Middle body section of a small aircraft; it carries both wings and the electronics. Datum: body axis, x sideways, y aft from the nose, z up, in mm.
- Round neighbours bonded on: radius 51 at y 196, with a 6 long spigot 2.1 under its skin; radius 32 at y 416, with a 0.8 wall and, from y 419, a stringer 2 high inside each side at z 0.
- Wings at x ±95: NACA 4412, y 224.5 to 370.5, chord at z 19.
- Loose spars cross: ⌀8 (y 263, z 21.4), ⌀5 (y 318, z 23.3).
- Wing tongues 9 wide, z 19.4 to 24, reach x ±69 at y 241 and 331; M3 screws from above, x ±75.
- Cable windows 40 x 8: y 292, z 23.3.
- Top cover, y 206 to 406: M3 at (±43.5, 221), (±40, 336), (0, 396), z 28.2.
- Belly hatch to y 351, z −20: M3 at (±33.5, 302).
- Tray underside z −13.6: M3 at (±25.5, 213), (±30, 296).
- Each wing lifts 21 N at x ±306.
- 50 a year; 320 maximum.

Wing roots, body and seats for every neighbour can be one piece if it is laser-sintered in PA12: 190 mm wide and 226 long, with no mould to pay for at 50 a year. The skin is 0.8 mm.

The spars pass right through, so the two wings' bending balances in them and the shell takes mainly the lift. Sleeves from x 44 to 95 hold them, with bores of 8.3 and 5.3 mm for a loose fit and flared inner mouths for threading.

Top and bottom are both cut open, which leaves only the side walls to carry the body's bending. Longerons 3.6 mm square run along them at mid-height for the length of the belly opening. They stiffen the thin walls and take sideways bending, but lie too near the neutral axis to help much against up-and-down bending; the walls take that, with the sills and ledges along their edges. The front socket is 2 mm thick with a frame behind it, and the rear joint is a 6 mm spigot, notched to set the next section's angle.

Two cross beams carry the tray's screws. Pockets take the wing tongues, and holes in the root ribs let the powder out.

The model, in build123d:

```python
"""Centre fuselage."""

import math
from functools import cache
from itertools import pairwise
from build123d import *

SIDES = (1, -1)  # left, right
WALL, RIB = 0.8, 0.9
SEAM, GLUE, PLAY, LEAD_IN = 0.3, 0.1, 0.15, 0.4  # round a hatch; bond line; a side in a push fit; chamfer
GROOVE_W, GROOVE_DEPTH, SCRIBE_DEPTH = 0.8, 0.4, 0.25  # panel lines, over a stringer and in the plain skin
STRINGER, LONGERON = 2, 3.6  # square, behind the panel line on each side; heavier where hatches open top and bottom
LIP_ROOT = 2.5
SPIGOT = 6
FRAME_T = 2
LEDGE = 4
SILL = 4
BOSS_D, BOSS_H, RECESS_D = 8, 6, 6.5
INSERT_L = 4  # heat-set inserts are 1 larger than their thread
CLEARANCE = {2: 2.3, 2.5: 2.8, 3: 3.3}
DOME_R, DOME_END = 40, 24
HULL = [(34, 40.4), (46, 43.1), (71, 46.4), (100, 48.7), (135, 50.4), (185, 51.2), (230, 50), (265, 47.5), (300, 44.1),
        (351, 38.8), (416, 32.2), (460, 28.4), (510, 24.7), (565, 21.3), (650, 17.4), (745, 15)]
NOSE_END = 46
FRONT_END = 196
CENTRE_END = 416
TAIL_END = 745
BELLY_HATCH = dict(y=(71, 351), z=-20, screws=[(40, 122), (33.5, 302)], grip=4, recess=RECESS_D)
COVER_FRONT = [(41, 206), (41, 213), (50, 222), (62, 233), (75, 238), (93.5, 241)]  # the wing cover's edges (x, y)
COVER_REAR = [(93.5, 320), (75, 320), (64, 324), (45, 342), (23, 364), (14.5, 406)]
COVER_SEAT_Z = 28.2
COVER_SCREWS = [(43.5, 221), (-43.5, 221), (40, 336), (-40, 336), (0, 396)]
WING_Z, WING_FOIL, TRAILING_EDGE = 19, (0.04, 0.12), 0.8  # the chord's height; camber and thickness
WING_BLEND = [(15, 181, 417), (27, 190.5, 405.5), (38, 199, 395), (48, 207, 386), (57, 213.5, 378.5), (66, 218.5, 373.5),
              (75, 221, 371), (85, 223, 370.7)]
WING = [(95, 224.5, 370.5), (150, 231.5, 369.5), (199, 235, 368.5), (349, 244, 365), (499, 251.5, 361)]
ROOT_X, BOOM_IN_X, BOOM_OUT_X, MID_X, TIP_X = (row[0] for row in WING)
MAIN_SPAR = dict(y=263, z=21.4, d=8, bore=7, length=950)
REAR_SPAR = dict(y=318, z=23.3, d=5, bore=3, length=600)
SLEEVE_X = 44
SPAR_FUNNEL = 1
DUCT_Y, DUCT_Z, DUCT_L, DUCT_H = 292, 23.3, 40, 8  # the ribs' cable window, which lets an MR30 plug through
LEAD_YS = (285, 307)
LOCK_X, LOCK_YS = 75, (241, 331)
TONGUE_W, TONGUE_Z, TONGUE_X, LOCK_GRIP = 9, (19.4, 24), 69, 1.5
TRAY_Z = -12
TRAY_T = 1.6
PAYLOAD_Y = 137
PAYLOAD_HOLES = 30.5
BEAM_W = 6
BEAM_WEB = 2
BEAM_FOOT_Z = -19.5
BOARD_BEAMS = (PAYLOAD_Y + PAYLOAD_HOLES / 2, 213, sum(LEAD_YS) / 2)  # y of the beams under the tray; the first is in the front section
LIFT_SOCKET_X = 30
TRAY_SCREW_XS = (25.5, 25.5, LIFT_SOCKET_X)  # two on each beam
BASE = (Align.CENTER, Align.CENTER, Align.MIN)
CUT = Mode.SUBTRACT
FOIL_STEPS = 14  # points on each side of an aerofoil
FAR = 80  # a tool that reaches this far from the axis passes through everything


def sin(angle):
    return math.sin(math.radians(angle))


def cos(angle):
    return math.cos(math.radians(angle))


def about(middle, size):
    return middle - size / 2, middle + size / 2


def grown(span, by):
    return min(span) - by, max(span) + by


def facing(point, way, across=None):
    """A place whose z points the given way."""
    return Location(Plane(origin=point, x_dir=across, z_dir=way))


def block(x, y, z, mode=Mode.ADD):
    with Locations((min(x), min(y), min(z))):
        Box(*(max(span) - min(span) for span in (x, y, z)), align=Align.MIN, mode=mode)


def posts(places, d, z0, z1, mode=Mode.ADD):
    with Locations(*places), Locations((0, 0, z0)):
        Cylinder(d / 2, z1 - z0, align=BASE, mode=mode)


def funnels(places, d, size=LEAD_IN, mode=Mode.ADD):
    """The lead-in at the mouth of a bore that runs down from each place."""
    with Locations(*places), Locations((0, 0, -size)):
        Cone(d / 2, d / 2 + size, size, align=BASE, mode=mode)


def flares(places, spar):
    """A flared mouth on a spar's seat, which runs down from each place."""
    r = spar["d"] / 2 + PLAY
    with Locations(*places):
        Cone(r + RIB, r + RIB + SPAR_FUNNEL, 2 * SPAR_FUNNEL, align=BASE)
        Cone(r, r + SPAR_FUNNEL, 2 * SPAR_FUNNEL, align=BASE, mode=CUT)


def insert_holes(places, thread=3, depth=BOSS_H + 1, mode=Mode.ADD):
    """A heat-set insert's seat under each place, and room for the screw's tip."""
    posts(places, thread + 1, -INSERT_L - 0.5, 0, mode)
    posts(places, CLEARANCE[thread], -depth, 0, mode)


def screw_holes(places, grip, recess=RECESS_D, hole=CLEARANCE[3], reach=15, mode=Mode.ADD):
    """A counterbored hole over each place."""
    posts(places, hole, -1, grip, mode)
    posts(places, recess, grip, grip + reach, mode)


def mirrored(left):
    with BuildPart() as piece:
        add(mirror(left, Plane.YZ, mode=Mode.PRIVATE))
    return piece.part


@cache
def hull_curve():
    dome = [(y, math.sqrt(y * (2 * DOME_R - y))) for y in range(DOME_END - 12, DOME_END + 1, 4)]
    rows = dome + HULL
    return Edge.make_spline([Vector(r, y) for y, r in rows], parameters=[y for y, _ in rows]).geom_adaptor()


def radius(y, depth=0):
    """Of the fuselage at y, so deep under its skin."""
    curve = hull_curve()
    return curve.Value(y).X() - depth * math.hypot(1, curve.DN(y, 1).X())


def stations(y0, y1, step):
    count = max(round((y1 - y0) / step), 3)
    return [y0 + (y1 - y0) * k / count for k in range(count + 1)]


@cache
def hull(y0, y1, depth=0):
    """The solid fuselage between two stations, so deep under its skin."""
    with BuildPart() as body:
        with BuildSketch():
            with BuildLine():
                side = Spline([(radius(y, depth), y) for y in stations(max(y0, DOME_END), y1, 6 if y0 < NOSE_END else 12)])
                if y0 < DOME_END:
                    dome = RadiusArc(side @ 0, (0, depth), DOME_R - depth)
                    Polyline(side @ 1, (0, y1), dome @ 1)
                else:
                    Polyline(side @ 1, (0, y1), (0, y0), side @ 0)
            make_face()
        revolve(axis=Axis.Y)
    return body.part


def side_strips(y, z, width, level=0):
    """Strips along both sides between two heights, reaching so far in from where the skin is at the level."""
    with BuildSketch(Plane.XY.offset(min(z))) as plan:
        with BuildLine():
            edge = Spline([(math.sqrt(radius(at) ** 2 - level**2) - width, at) for at in stations(*y, 12)])
            Polyline(edge @ 1, (FAR, y[1]), (FAR, y[0]), edge @ 0)
        make_face()
        mirror(about=Plane.YZ)
    extrude(plan.sketch, max(z) - min(z), dir=(0, 0, 1))


def stringers(y0, y1, size=STRINGER):
    side_strips((y0, y1), about(0, size), size)


def panel_lines(y0, y1):
    side_strips((y0, y1), about(0, GROOVE_W), GROOVE_DEPTH)


def frame(y, thick, depth):
    """A ring rib, so deep under the skin."""
    with BuildSketch(Plane.XZ.offset(-y)) as ring:
        Circle(FAR)
        Circle(radius(y, depth), mode=CUT)
    extrude(ring.sketch, thick / 2, both=True)


def lip(y, length, above=None, side=None, under=WALL, thick=WALL):
    """A ring that grows from the wall at y and runs on under its neighbour; as a hatch's ledge, only the arch beyond a height."""
    way = math.copysign(1, length)
    outside, inside = under + GLUE, under + GLUE + thick
    r = lambda at, depth: (radius(min(y, at) if above is None and y < FRONT_END else at, depth), at)
    side = side or math.copysign(1, above or 1)
    arch = 180 if above is None else math.degrees(math.acos(side * above / radius(y, inside)))
    start = side * 90 - arch
    with BuildSketch(Plane((0, 0, 0), (cos(start), 0, sin(start)), (-sin(start), 0, cos(start)))) as section:
        root, end = y - way * LIP_ROOT, y + length
        outline = [r(root, WALL / 2), r(y - way * SEAM, WALL / 2), r(y - way * SEAM, outside), r(end - way * LEAD_IN, outside),
                   r(end, outside + LEAD_IN / 2), r(end, inside + GLUE), r(root, inside)]
        Polygon(outline[:: int(-way)], align=None)
    revolve(section.sketch, Axis((0, 0, 0), (0, -1, 0)), 2 * arch)


def key_notches(y):
    """In the outer half of a spigot, for the next section's stringers."""
    block((-FAR, FAR), (y + SPIGOT / 2 - SEAM, y + SPIGOT + 1), about(0, STRINGER + 2 * PLAY), CUT)


def hatch_seats(hatch, y=(0, TAIL_END)):
    up = math.copysign(1, hatch["z"])
    return [facing((side * x, at, hatch["z"]), (0, 0, up)) for x, at in hatch["screws"] if y[0] < at < y[1] for side in SIDES]


def wall_lugs(places, z0, z1, d=BOSS_D):
    """A boss at each place, drawn out sideways to the wall."""
    posts(places, d, z0, z1)
    for place in places:
        (x, y, z), up = place.position, place.z_axis.direction.Z
        block((x, math.copysign(FAR, x)), about(y, d), (z + up * z0, z + up * z1))


def sills(hatch, y):
    """What a hatch lies on, in the section between two stations."""
    z, up = hatch["z"], math.copysign(1, hatch["z"])
    side_strips((max(hatch["y"][0] - 1, y[0]), min(hatch["y"][1] + 1, y[1])), (z - up * RIB, z), SILL, z)
    wall_lugs(hatch_seats(hatch, y), -BOSS_H, 0)


def opening(hatch, y):
    block((-FAR, FAR), hatch["y"], (hatch["z"], math.copysign(FAR, hatch["z"])))
    insert_holes(hatch_seats(hatch, y))


def ledges(hatch, y=(0, TAIL_END)):
    for at, way in zip(hatch["y"], SIDES):
        if y[0] < at < y[1]:
            lip(at, way * LEDGE, math.copysign(abs(hatch["z"]) + 2, hatch["z"]))


def beams(ys):
    """Cross members under a tray."""
    for y in ys:
        block((-FAR, FAR), about(y, BEAM_W), (TRAY_Z - TRAY_T - RIB, TRAY_Z - TRAY_T))
        block((-FAR, FAR), about(y, BEAM_WEB), (BEAM_FOOT_Z, TRAY_Z - TRAY_T))


COVER_SEATS = [Pos(x, y, COVER_SEAT_Z) for x, y in COVER_SCREWS]
LOCK_SEATS = {side: [Pos(side * LOCK_X, y, TONGUE_Z[1]) for y in LOCK_YS] for side in SIDES}
TRAY_SEATS = [Pos(side * x, y, TRAY_Z - TRAY_T) for x, y in zip(TRAY_SCREW_XS, BOARD_BEAMS) for side in SIDES]


def foil_point(t, chord, foil, depth=0):
    """On a NACA four-digit section, so deep under its skin: t runs from -1 at the lower trailing edge over the nose to 1."""

    def skin(t):
        u, (camber, thickness) = t * t, foil
        half = 5 * thickness * (0.2969 * abs(t) - 0.126 * u - 0.3516 * u**2 + 0.2843 * u**3 - 0.1036 * u**4)
        mean = camber * (1 - ((u - 0.4) / (0.4 if u < 0.4 else 0.6)) ** 2)
        return Vector(u * chord, mean * chord + math.copysign(half * chord + u * TRAILING_EDGE / 2, t))

    along = (skin(t + 0.01) - skin(t - 0.01)).normalized()
    return skin(t) + Vector(along.Y, -along.X) * depth


def foil_end(chord, foil, depth):
    """Where the room inside a section runs out."""
    t = 1
    while depth > 0 and foil_point(t, chord, foil, depth).Y - foil_point(-t, chord, foil, depth).Y < 1:
        t -= 0.001
    return t


def aerofoil(x, lead, trail, z, foil, depth=0, lean=0):
    chord = trail - lead
    end = foil_end(chord, foil, depth)
    points = [foil_point(end * k / FOIL_STEPS, chord, foil, depth) for k in range(-FOIL_STEPS, FOIL_STEPS + 1)]
    outline = Edge.make_spline(points, parameters=list(range(len(points))))
    return Plane((x, lead, z), (0, 1, 0), (cos(lean), 0, sin(lean))) * Face(Wire([outline, Edge.make_line(points[-1], points[0])]))


def row_at(rows, x):
    a, b = next((a, b) for a, b in pairwise(rows) if x <= b[0] or b is rows[-1])
    return [p + (q - p) * (x - a[0]) / (b[0] - a[0]) for p, q in zip(a, b)]


@cache
def wing_blend(depth=0):
    with BuildPart() as body:
        loft([aerofoil(*row, WING_Z, WING_FOIL, depth) for row in WING_BLEND + WING[:1]])
        if not depth:
            with BuildPart(mode=CUT):  # the panel line through the lock screws
                x, lead, trail = row_at(WING_BLEND, LOCK_X)
                block(about(x, GROOVE_W), (lead - 5, trail - 10), (0, FAR))
                extrude(aerofoil(x, lead, trail, WING_Z, WING_FOIL, SCRIBE_DEPTH), GROOVE_W, both=True, mode=CUT)
    return body.part


@cache
def centre_skin(depth=0):
    """The fuselage between its seams at the wing, with both wing roots."""
    root = wing_blend(depth * 1.2)  # thicker, for the sweep
    with BuildPart() as body:
        add([hull(FRONT_END - 20, CENTRE_END + 8, depth), root, mirrored(root)])
        block(grown((ROOT_X, -ROOT_X), 1), (FRONT_END, CENTRE_END), (-FAR, FAR), Mode.INTERSECT)
    return body.part


def spanwise(y, z, x=0):
    return facing((x, y, z), (1, 0, 0), (0, 1, 0))


def on_side(side, place):
    """A place of the left side, or its mirror image, for a piece that is symmetric about its own XZ plane."""
    plane, flip = Plane(place), lambda v: Vector(side * v.X, v.Y, v.Z)
    return facing(flip(plane.origin), flip(plane.z_dir), flip(plane.x_dir))


def cover_zone(margin, z):
    """The plan of the wing cover, so much wider all round, from a height upward."""
    points = [Vector(p) for p in ((0, COVER_FRONT[0][1]), *COVER_FRONT, *COVER_REAR, (0, COVER_REAR[-1][1]))]
    normals = [(b - a).normalized().cross(Vector(0, 0, 1)) for a, b in pairwise(points)]
    edge = [p + (m + n) * (margin / (1 + m.dot(n))) for p, (m, n) in zip(points[1:], pairwise(normals))]
    with BuildSketch(Plane.XY.offset(z)) as plan:
        with BuildLine():
            front, rear = Spline(edge[1 : len(COVER_FRONT)]), Spline(edge[len(COVER_FRONT) : -1])
            Polyline((0, edge[0].Y), edge[0], front @ 0)
            Line(front @ 1, rear @ 0)
            Polyline(rear @ 1, edge[-1], (0, edge[-1].Y))
            mirror(about=Plane.YZ)
        make_face()
    with BuildPart() as zone:
        extrude(plan.sketch, FAR, dir=(0, 0, 1))
    return zone.part


def duct(x, inset=0, mode=Mode.ADD):
    with BuildSketch(Plane.YZ.offset(min(x))) as window:
        with Locations((DUCT_Y, DUCT_Z)):
            SlotOverall(DUCT_L - 2 * inset, DUCT_H - 2 * inset)
    extrude(window.sketch, max(x) - min(x), mode=mode)


y = (FRONT_END, CENTRE_END)
(_, cover_front), (_, cover_rear) = COVER_FRONT[0], COVER_REAR[-1]
with BuildPart() as piece:
    add(centre_skin())
    with BuildPart(mode=CUT):
        add(centre_skin(WALL))
        with BuildPart(mode=CUT):
            block(grown((ROOT_X, -ROOT_X), 1), (cover_front, cover_rear), (COVER_SEAT_Z - RIB, FAR))  # the cover's ledge
            add(cover_zone(-3, COVER_SEAT_Z - 2), mode=CUT)
            posts(COVER_SEATS, BOSS_D, -BOSS_H + 1, 0)
            for seat in COVER_SEATS[2:4]:
                x, at, z = seat.position
                block(about(x, 4), (at, at + 12), (z - 3, z))
            block((-FAR / 4, FAR / 4), (COVER_SCREWS[-1][1] - 2, cover_rear), (COVER_SEAT_Z - RIB, COVER_SEAT_Z))
            with BuildPart():  # a heavy socket for the front fuselage, and a frame behind it
                block((-FAR, FAR), (FRONT_END, FRONT_END + SPIGOT + 1), (-FAR, FAR))
                add(hull(FRONT_END - 20, FRONT_END + 20, FRAME_T), mode=CUT)
            frame(FRONT_END + SPIGOT + SEAM + LONGERON / 2, LONGERON, LONGERON)
            stringers(FRONT_END + SPIGOT + 1, BELLY_HATCH["y"][1], LONGERON)
            stringers(BELLY_HATCH["y"][1] - 1, CENTRE_END)
            sills(BELLY_HATCH, y)
            beams(BOARD_BEAMS[1:])
            posts(TRAY_SEATS[2:], BOSS_D, -BOSS_H, 0)
            for side in SIDES:
                block((side * (ROOT_X - 2.5), side * 2 * ROOT_X), y, (COVER_SEAT_Z - RIB, FAR))
                block((side * (ROOT_X - 1.2), side * 2 * ROOT_X), y, (0, FAR))  # root rib
                for spar in (MAIN_SPAR, REAR_SPAR):
                    posts([on_side(side, spanwise(spar["y"], spar["z"]))], spar["d"] + 2 * (PLAY + RIB), SLEEVE_X, ROOT_X)
                    block((side * (SLEEVE_X + 2), side * ROOT_X), about(spar["y"], 1.2), (WING_Z - 5, spar["z"]))
                    flares([facing((side * SLEEVE_X, spar["y"], spar["z"]), (-side, 0, 0))], spar)
                for at in LOCK_YS:
                    block((side * (TONGUE_X - 1.2), side * ROOT_X), about(at, TONGUE_W + 2.2), (TONGUE_Z[0] - 1.1, TONGUE_Z[1] + 1.1))
                posts(LOCK_SEATS[side], RECESS_D + 2 * WALL, 0, 10)
    with BuildPart(mode=CUT):
        add(cover_zone(0, COVER_SEAT_Z))
        opening(BELLY_HATCH, y)
        insert_holes(COVER_SEATS + TRAY_SEATS[2:])
        panel_lines(*grown(y, 1))
        for spar in (MAIN_SPAR, REAR_SPAR):
            posts([spanwise(spar["y"], spar["z"])], spar["d"] + 2 * PLAY, -ROOT_X - 1, ROOT_X + 1)
            funnels([on_side(side, spanwise(spar["y"], spar["z"], ROOT_X + 0.01)) for side in SIDES], spar["d"] + 2 * PLAY, 2 * LEAD_IN)
        for side in SIDES:
            duct((side * (ROOT_X - 3), side * (ROOT_X + 1)))
            screw_holes(LOCK_SEATS[side], LOCK_GRIP)
            for at in LOCK_YS:
                block((side * (TONGUE_X - SEAM), side * 2 * ROOT_X), about(at, TONGUE_W + 2 * PLAY), (TONGUE_Z[0] - 2 * PLAY, TONGUE_Z[1]))
                posts([on_side(side, spanwise(at, sum(TONGUE_Z) / 2, TONGUE_X))], 4, -3, 0)
            for at in (COVER_FRONT[2][1] + 8, COVER_REAR[2][1] + 20):  # powder holes
                posts([on_side(side, spanwise(at, WING_Z + 2.5, ROOT_X))], 4, -3, 1)
    with BuildPart():
        lip(CENTRE_END, SPIGOT, thick=FRAME_T)
        key_notches(CENTRE_END)
        ledges(BELLY_HATCH, y)
        lip(cover_front, LEDGE - 1, COVER_SEAT_Z + 4)

result = piece.part
```
